A servo motor turns the column of a robot arm through this pinion. From the motor's Ø35 shaft shoulder, a Ø28 shaft runs 29 mm, with an 8 mm wide key 27 mm long that stands just under 3 mm proud, and an M6 thread in its end. The mating gear has 81 teeth of module 2.5, 130 mm away, with its face between 4 and 30 mm from the shoulder. The pinion transmits up to 40 N m at 3,000 rpm, in both directions and in grease. Fitters draw the motor out with the pinion on, through a Ø68 opening. Make 300 a year.

Centres and module leave no choice of teeth: 2 × 130 / 2.5 − 81 = 23. The tip circle is then 62.5 mm, which passes the Ø68 opening.

At 40 N m the tooth force is 40 / 0.02875 = 1.4 kN, reversing at speed, so I want a hard flank on a tough core. That means 16MnCr5, turned, broached for the key, hobbed and case-hardened, with the bore ground afterwards to take out distortion.

The face is 32 mm wide. It covers the gear's 26 mm with some to spare at both ends, and it stands 3 mm past the shaft's end, so a washer under the M6 screw clamps the pinion and not the shaft. The keyway reaches 3.3 mm above the bore and leaves about 8 mm of steel under the tooth roots. The key's side sees roughly 2.9 kN on 27 × 2.7 mm, or 40 MPa.

The model, in build123d:

```python
"""J1 pinion."""

import math
from typing import NamedTuple
from build123d import *

UP = Plane.XY
LEAD_IN = 0.8
EDGE = 0.5  # chamfer on turned edges
CUTTER_R = 10  # corners of milled flats


def polar(r, angle):
    return r * math.cos(math.radians(angle)), r * math.sin(math.radians(angle))


def circle_of(count, pcd, start=0):
    return tuple(polar(pcd / 2, start + 360 * k / count) for k in range(count))


class Screws(NamedTuple):
    d: int
    length: int
    at: tuple


class Motor(NamedTuple):
    """A bought AC servo motor; its flange's face is station 0 and its shaft points to +z."""
    name: str
    frame: int
    corner: int
    flange: int
    pilot: tuple
    screws: Screws
    lengths: tuple  # stator with flange, brake, encoder
    rounds: tuple  # rotor, brake, encoder
    collar: tuple
    shaft: tuple
    key: tuple  # width, height over the shaft
    plugs: tuple  # power, encoder
    outlet: str  # the plugs look toward the "flange", to the "side", or from the encoder's end to the "rear"
    grams: int


class Gear(NamedTuple):
    module: float
    teeth: int
    width: int


MOTOR_180 = Motor("AC servo motor 4.4 kW 400 V, 28 N m, 3000 rpm at most, 180 flange, with PTC thermal protector, 24 V holding brake of 50 N m and 23-bit absolute encoder", 180, 230, 18, (114.3, 3), Screws(12, 35, circle_of(4, 200, 45)), (150, 50, 36), (100, 160, 110), (35, 49), (28, 78), (8, 3), (24, 16), "flange", 22000)
MOTOR_130 = Motor("AC servo motor 2 kW 400 V, 9.5 N m, 3000 rpm at most, 130 flange, with PTC thermal protector, 24 V holding brake of 20 N m and 23-bit absolute encoder", 130, 165, 12, (110, 6), Screws(8, 25, circle_of(4, 145, 45)), (125, 45, 30), (70, 112, 90), (28, 36), (22, 58), (6, 2.5), (20, 14), "flange", 9000)
MOTOR_80 = Motor("AC servo motor 1 kW 400 V, 3.2 N m, 5000 rpm at most, 80 flange, with PTC thermal protector, 24 V holding brake of 4.5 N m and 23-bit absolute encoder", 80, 104, 8, (70, 3), Screws(6, 16, circle_of(4, 90, 45)), (92, 32, 22), (42, 74, 64), (20, 26), (16, 46), (5, 2), (16, 12), "side", 3600)
MOTOR_60 = Motor("AC servo motor 400 W 400 V, 1.3 N m, 5000 rpm at most, 60 flange, with PTC thermal protector, 24 V holding brake of 1.6 N m and 23-bit absolute encoder", 60, 80, 7, (50, 3), Screws(5, 16, circle_of(4, 70, 45)), (62, 30, 25), (30, 56, 50), (17, 13), (14, 30), (5, 2), (14, 12), "rear", 1600)
BACKLASH = 0.1
KEY_ROOM, KEY_R = 0.3, 0.5  # over a key, and the keyway's corners
PINION = {"J1": Gear(2.5, 23, 32), "J3": Gear(2, 30, 24), "J4": Gear(1.5, 40, 22)}
MOTOR = {"J1": MOTOR_180, "J2": MOTOR_180, "J3": MOTOR_130, "J4": MOTOR_80, "J5": MOTOR_80, "J6": MOTOR_60}
SEAL_LEAD_ANGLE = 25


def rod(d, axis, z0, z1, at=(0, 0), d1=None):
    """A cylinder, or a cone that ends at d1, between two stations."""
    start = Plane(axis.from_local_coords((*at, z0)), axis.x_dir, axis.z_dir * math.copysign(1, z1 - z0))
    return Solid.make_cylinder(d / 2, abs(z1 - z0), start) if d1 is None else Solid.make_cone(d / 2, d1 / 2, abs(z1 - z0), start)


def rounded(size, r, at=(0, 0)):
    with BuildSketch() as sketch:
        with Locations(at):
            RectangleRounded(*size, r)
    return sketch.face()


def prism(face, axis, z0, z1, taper=0):
    """A face swept between two stations; it narrows toward z1 by taper."""
    laid = axis.offset(z0).from_local_coords(face)
    way = axis.z_dir * (z1 - z0)
    if not taper:
        return Solid.extrude(laid, way)
    return Solid.extrude_taper(laid if laid.normal_at().dot(way) > 0 else -laid, way, taper)


def cutters(cuts):
    """The room that each machined feature takes."""
    for cut in cuts:
        kind, d, depth, axis, z, side, at, above, inner, _ = cut
        top, floor = z + side * above, z - side * depth
        for point in at:
            if kind in ("skim", "flat"):
                yield prism(rounded(d, CUTTER_R, point), axis, floor, top)
            elif kind == "face" and inner:
                yield rod(d, axis, floor, top, point).cut(rod(inner, axis, floor, top, point))
            else:
                yield rod(d, axis, floor, top, point)
            if kind == "bore":
                yield rod(d + 2 * LEAD_IN, axis, z, z - side * LEAD_IN, point, d)
            if kind == "blind":
                yield rod(d, axis, floor, floor - side * 0.3 * d, point, 0)
            if kind == "tap":
                yield rod(round(d - cut.pitch, 1), axis, floor, floor - side * 3 * cut.pitch, point)


def machine(cuts):
    """Takes the features out of the part that is being built."""
    if cuts:
        add(list(cutters(cuts)), clean=False, mode=Mode.SUBTRACT)


def contour(steps, inside=False, edge=EDGE):
    """(radius, z) along the steps (diameter, to z), with the corners that stand out chamfered."""
    way, points, z0 = (-1 if inside else 1), [], 0
    for k, (d, z1) in enumerate(steps):
        r = d / 2
        first = k == 0 or way * (d - steps[k - 1][0]) > 0
        last = k == len(steps) - 1 or way * (d - steps[k + 1][0]) > 0
        points += [(r - way * edge, z0), (r, z0 + edge)] if first else [(r, z0)]
        points += [(r, z1 - edge), (r - way * edge, z1)] if last else [(r, z1)]
        z0 = z1
    return points


class Round(NamedTuple):
    """A round piece from z = 0 up: its outside and its bore as steps (diameter, to z), and its holes."""
    outside: tuple
    bore: tuple = ()
    cuts: tuple = ()
    lead: tuple = ()  # the end (-1 or 1) that enters a lip seal, and its cone's depth
    lead_angle: float = SEAL_LEAD_ANGLE


def skin_of(piece):
    points = contour(piece.outside)
    if piece.lead:
        end, depth = piece.lead
        (_, z), (r, _), *rest = points[::-end]
        points = [(r - depth, z), (r, z - end * depth / math.tan(math.radians(piece.lead_angle))), *rest][::-end]
    return points


def turned(piece):
    length = piece.outside[-1][1]
    inside = contour(piece.bore, True) if piece.bore else [(0, 0), (0, length)]
    with BuildPart() as part:
        with BuildSketch(Plane.XZ):
            with BuildLine():
                Polyline(*skin_of(piece), *inside[::-1], close=True)
            make_face()
        revolve(axis=Axis.Z)
        machine(piece.cuts)
    return part.part


def toothed(gear):
    """Teeth of 20 degrees, the first on +x; each involute flank is drawn as an arc"""
    m, z = gear.module, gear.teeth
    pitch, pressure = m * z / 2, math.radians(20)
    base, tip, root = pitch * math.cos(pressure), pitch + m, pitch - 1.25 * m
    involute = lambda r: math.sqrt(max(r * r / base ** 2 - 1, 0)) - math.acos(min(base / r, 1))
    half = lambda r: math.degrees((math.pi * m / 2 - BACKLASH) / (2 * pitch) + involute(pitch) - involute(r))
    low = max(base, root)
    edges = []
    for k in range(z):
        at = lambda r, s, k=k: polar(r, 360 * k / z + s * half(r))
        for s in (-1, 1):
            edges.append(Edge.make_three_point_arc(at(low, s), at((low + tip) / 2, s), at(tip, s)))
            if low > root:
                edges.append(Edge.make_line(at(root, s), at(low, s)))
        edges += [Edge.make_line(at(tip, -1), at(tip, 1)), Edge.make_line(at(root, 1), at(root, -1, k + 1))]
    return Face(Wire(edges))


def keyway(motor, z0, z1, room=KEY_ROOM):
    width, height = motor.key
    reach = motor.shaft[0] / 2 + height + room
    return prism(rounded((reach, width), KEY_R, (reach / 2, 0)), UP, z0, z1)


def hobbed(gear, blank):
    with BuildPart() as part:
        add(prism(toothed(gear), UP, 0, gear.width))
        (tip, _), *hub = blank.outside
        if hub:
            add(rod(hub[0][0] + 2, UP, gear.width, hub[-1][1]))
        add(turned(Round(((tip + 0.1, gear.width), *hub), blank.bore)), mode=Mode.INTERSECT)
        machine(blank.cuts)
    return part.part


def pinion_blank(joint):
    gear = PINION[joint]
    return Round(((gear.module * (gear.teeth + 2), gear.width),), ((MOTOR[joint].shaft[0], gear.width),))


joint = "J1"

with BuildPart() as part:
    add(hobbed(PINION[joint], pinion_blank(joint)))
    add(keyway(MOTOR[joint], 0, PINION[joint].width), mode=Mode.SUBTRACT)

result = part.part
```
